A carriage inside a dry robot hull climbs a 15 mm square guide by a pinion, and this part gives the pinion its grip and stops the carriage's lower slider at the top of its travel. With that stop as zero, the pinion, module 1 with 18 teeth at 20° and its axis 12 mm off the guide's face, works from 70 to 120 mm up, and the guide has M3 threads at 8, 52 and 136 mm. Moving parts pass over it with an opening 9 mm wide that reaches 4.8 mm from the guide's face, its outer corners rounded to 2 mm, and a tube of 25 mm bore centred on the guide; the drive pushes with 130 N at most, and five are made a year.

The pinion's pitch radius is 9 mm, so the pitch line lies 3 mm off the guide and the tooth tips at 4 mm. That fixes the thickness, and 0.8 mm is left under the passing parts. The width is 8 mm, in an opening of 9 mm.

Only the working stretch is toothed: 21 gaps from 63 to 126 mm, about two teeth beyond each end of the travel. At 130 N a tooth sees some 35 MPa. Steel C45 takes that easily, and the teeth are milled into a flat bar 140 mm long.

The plain lower end is the slider's stop. The two lower screws are countersunk, since the carriage passes over them. The top 9 mm are thinned to 1.7 mm for a cap screw, which nothing passes.

Square upper edges would come within 0.3 mm of the tube, and within 0.08 mm of the opening's round corners. A 0.5 mm chamfer along them makes that nearly 0.5 mm at the tube and 0.34 mm at the corners.

The part in build123d (millimetres):

```python
"""Rack. x runs up the guide from the rack's lower end."""

import math
from build123d import *

CLEAR = {2: 2.2, 2.5: 2.7, 3: 3.4, 4: 4.5}
SINK = 2.24  # head of an ISO 10642 screw, in diameters
MODULE, PRESSURE_ANGLE, BACKLASH = 1, 20, 0.12
LEAD = math.pi * MODULE
RACK_W, RACK_T, RACK_L, RACK_END, RACK_END_T, RACK_GAPS = 8, 4, 140, 9, 1.7, (-18, 2)
RACK_EDGE = 0.5  # the teeth's ends are chamfered, and so pass the round corners of their way and the tube's bore
RACK_SCREWS = (8, 52, 136)  # up from its lower end
LIFT_Z = 120
RACK_GAP_X = [LIFT_Z + k * LEAD for k in range(RACK_GAPS[0], RACK_GAPS[1] + 1)]
UP = (Align.CENTER, Align.CENTER, Align.MIN)


def tan(degrees):
    return math.tan(math.radians(degrees))


pitch_z = RACK_T - MODULE
half = lambda z: (LEAD + BACKLASH) / 4 + (z - pitch_z) * tan(PRESSURE_ANGLE)
root = pitch_z - 1.25 * MODULE
with BuildPart() as rack:
    Box(RACK_L, RACK_W, RACK_T, align=(Align.MIN, Align.CENTER, Align.MIN))
    chamfer(rack.edges().filter_by(Axis.X).group_by(Axis.Z)[-1], RACK_EDGE)
    with BuildSketch(Plane.XZ):
        with Locations([(x, 0) for x in RACK_GAP_X]):
            Polygon((-half(root), root), (half(root), root), (half(RACK_T), RACK_T), (-half(RACK_T), RACK_T), align=None)
    extrude(amount=RACK_W, both=True, mode=Mode.SUBTRACT)
    with Locations((RACK_L, 0, RACK_END_T)):
        Box(2 * RACK_END, RACK_W, RACK_T, align=UP, mode=Mode.SUBTRACT)
    with Locations([(x, 0, RACK_T) for x in RACK_SCREWS[:-1]]):
        CounterSinkHole(CLEAR[3] / 2, SINK * 3 / 2, RACK_T, 90)
    with Locations((RACK_SCREWS[-1], 0, RACK_T)):
        Hole(CLEAR[3] / 2, RACK_T)

result = rack.part
```
